Cables pass through the middle of a robot joint's drive, where a hollow motor shaft of Ø19 bore spins at 3,000 rpm, and something has to shield them and also carry the joint's output angle to an encoder at the rear. From the driven link's face, the output flange offers a Ø18.04 seat from −7 to −0.5 mm with a stop of 15 mm bore at its end; at the rear sit a magnet ring of 17.01 mm bore from 100.5 to 105 mm and a 17 × 23 × 4 ball bearing from 105.5 to 109.5 mm. Rubber grommets for a 15 mm bore line both ends, and the part turns with the output at up to 30 rpm.

The part is a plain tube with one step, turned from 304. This steel is hardly magnetic, so it leaves the encoder ring's field alone, and it stays stiff at a thin wall.

Outside it is Ø18, which leaves 0.5 mm all round to the spinning shaft; inside it is Ø15, level with the flange's stop and right for the grommets. It runs from −7 to 110 mm, 117 in all.

The front end is bonded into the flange. With the rear end in the ball bearing it can't whip or touch the shaft. That end is ground to Ø16.99 over 9.5 mm, and the step at 100.5 mm sets the magnet ring's height. The wall there is only 1 mm, too thin for a heavy press fit, so the ring is bonded with 0.02 mm of play. Chamfers at both ends ease assembly.

The model, in FreeCAD:

```python
"""Large cable tube."""

import FreeCAD as App
import Part
from FreeCAD import Vector

LEAD = 0.5
CLOSE = 0.01  # play of the ground end in the ball bearing's bore


class LARGE:
    hub_l = 8  # output flange
    tube, tube_bore, tube_bearing = 18, 15, (17, 23, 4)  # cable tube
    plate_top = 87  # motor housing
    brake_h = 14


TUBE_SHOULDER = -0.5
ENCODER_H = 4


def half_section(*corners):
    """Corners (diameter, z) or (diameter, z, chamfer) of a turned shape, as a face to revolve about Z."""
    plain, points = [Vector(c[0] / 2, 0, c[1]) for c in corners], []
    for k, (corner, here) in enumerate(zip(corners, plain)):
        beside = (plain[k - 1], plain[(k + 1) % len(plain)])
        points += [here + (p - here).normalize() * corner[2] for p in beside] if len(corner) > 2 else [here]
    return Part.Face(Part.makePolygon(points + points[:1]))


def brake_top(s):
    return s.plate_top + s.brake_h


def tube_bearing_z(s):
    return brake_top(s) + ENCODER_H + LEAD


def tube_top(s):
    return tube_bearing_z(s) + s.tube_bearing[2] + LEAD


s = LARGE

seat, shoulder = s.tube_bearing[0] - CLOSE, brake_top(s) + TUBE_SHOULDER
# its ground end carries the output encoder ring and runs in the tube bearing
section = half_section((s.tube_bore, 1 - s.hub_l), (s.tube, 1 - s.hub_l, 0.4), (s.tube, shoulder), (seat, shoulder), (seat, tube_top(s), 0.4),
                       (s.tube_bore, tube_top(s)))
tube = section.revolve(Vector(0, 0, 0), Vector(0, 0, 1), 360)

result = tube
Part.show(result)
```
